A servo's second gear turns directly above the motor, where a fixed bridge stands in its way. This wheel takes the drive low down and hands it to a steel pinion above the bridge. Heights are from the underside of its teeth.

- Driven 4 : 1 by a 12-tooth pinion, module 0.3, 20 degrees, shift +0.35, at 9 mm centres, spanning -0.5 to 1.65.
- The bridge is 7.2 mm across up to 1.35; a 3.8 mm boss goes on to 2.9.
- The steel pinion's lower end starts at 2.95. It has 11 teeth, module 0.4, shift +0.4, topped to 4.4 mm across over a length of 1.75.
- 59 mN m at stall, 720 rpm.
- A 6.24 mm pinion turns 9 mm from the axis above 1.7; a large wheel passes over at 5.2.
- Make 50,000 a year, for a greased gearbox.

The bridge forces a hat: teeth on the brim, and a crown above the bridge that holds the pinion. The hat is 9.6 mm across and 4.7 high. Its 8 mm hollow clears the bridge by 0.4 mm all round, and the top stays 0.5 mm under the wheel that passes over.

The 48 teeth are 1.2 mm wide. The drive force is about 8.2 N, or 76 MPa at the root with a form factor of 0.3. Brass carries that and cuts cleanly at this size, so the hat is turned from C360 bar and the teeth are hobbed.

The crown is 1.75 mm thick, the full length of the pinion's stubs. Its hole is broached to their shape, 0.04 mm tight on their tops, so flanks carry the torque: about 29 N over eleven stubs, near 7 MPa. The teeth are hobbed with the wheel held on that hole, which keeps them true to the pinion.

The part in CadQuery (millimetres):

```python
"""Second wheel."""

import math
import cadquery as cq

DECK_Z = 13.5


class Gear:
    def __init__(self, module, teeth, shift, backlash, angle=20):
        self.module = module
        self.teeth = teeth
        self.shift = shift
        self.backlash = backlash  # taken off each tooth
        self.angle = angle

    @property
    def tip_d(self):
        return self.module * (self.teeth + 2 + 2 * self.shift)

    @property
    def root_d(self):
        return self.module * (self.teeth - 2.5 + 2 * self.shift)


SECOND_WHEEL = Gear(0.3, 48, -0.35, 0.03)
SECOND_PINION = Gear(0.4, 11, 0.4, 0.02)
PRESS = 0.04
EDGE = 0.15
END_PLAY = 0.05
GEAR_GAP = 0.5  # between tiers that overlap; 0.25 is left with every float taken up
DECK_FLOOR_Z = DECK_Z + 1.1
NEST_DEPTH = 0.2
FIRST_SPIGOT_H = 1.4
SECOND_WHEEL_H, HAT_D, HAT_ROOM_D = 1.2, 9.6, 8
SECOND_SPIGOT_D = 4.4
SECOND_SPIGOT_H = 1.75
SECOND_BORE = 3.8
OUTPUT_WHEEL_H = 3
FIRST_Z = DECK_FLOOR_Z - NEST_DEPTH + END_PLAY
HAT_Z = FIRST_Z + FIRST_SPIGOT_H + GEAR_GAP
THIRD_Z = HAT_Z + SECOND_WHEEL_H + GEAR_GAP
THIRD_PINION_H = OUTPUT_WHEEL_H + GEAR_GAP
THIRD_WHEEL_Z = THIRD_Z + THIRD_PINION_H
HAT_H = THIRD_WHEEL_Z - GEAR_GAP - HAT_Z


def polar(r, degrees):
    return r * math.cos(math.radians(degrees)), r * math.sin(math.radians(degrees))


def gear_outline(gear):
    """Involute teeth, the first one on +x."""
    pitch_r, angle = gear.module * gear.teeth / 2, math.radians(gear.angle)
    base_r, root_r, tip_r = pitch_r * math.cos(angle), gear.root_d / 2, gear.tip_d / 2
    thickness = gear.module * (math.pi / 2 + 2 * gear.shift * math.tan(angle)) - gear.backlash

    def half_tooth(r):
        at = math.acos(min(base_r / r, 1))
        return math.degrees(thickness / (2 * pitch_r) + math.tan(angle) - angle - math.tan(at) + at)

    foot_r, pitch = max(base_r, root_r), 360 / gear.teeth
    mid_r = 0.55 * foot_r + 0.45 * tip_r
    foot, mid, tip = half_tooth(foot_r), half_tooth(mid_r), half_tooth(tip_r)

    outline = cq.Workplane("XY").moveTo(*polar(root_r, -foot))
    for k in range(gear.teeth):
        a = k * pitch
        if foot_r > root_r:
            outline = outline.lineTo(*polar(foot_r, a - foot))
        outline = (
            outline.threePointArc(polar(mid_r, a - mid), polar(tip_r, a - tip))
            .threePointArc(polar(tip_r, a), polar(tip_r, a + tip))
            .threePointArc(polar(mid_r, a + mid), polar(foot_r, a + foot))
        )
        if foot_r > root_r:
            outline = outline.lineTo(*polar(root_r, a + foot))
        outline = outline.threePointArc(polar(root_r, a + pitch / 2), polar(root_r, a + pitch - foot))
    return outline.close()


def stub_socket(gear, spigot_d, height):
    """The hole in a wheel for the topped teeth of its pinion: tight on their tops, and driven by their flanks."""
    tops = cq.Workplane("XY").circle((spigot_d - PRESS) / 2).extrude(height)
    return gear_outline(gear).extrude(height).intersect(tops)


hat = (
    gear_outline(SECOND_WHEEL)
    .extrude(SECOND_WHEEL_H)
    .union(cq.Workplane("XY").circle(HAT_D / 2).extrude(HAT_H))
    .cut(cq.Workplane("XY").circle(HAT_ROOM_D / 2).extrude(HAT_H - SECOND_SPIGOT_H))
    .faces(">Z")
    .workplane(origin=(0, 0, HAT_H))
    .cskHole(SECOND_BORE, SECOND_SPIGOT_D + 2 * EDGE, 90)
    .cut(stub_socket(SECOND_PINION, SECOND_SPIGOT_D, HAT_H))
)

result = hat
```
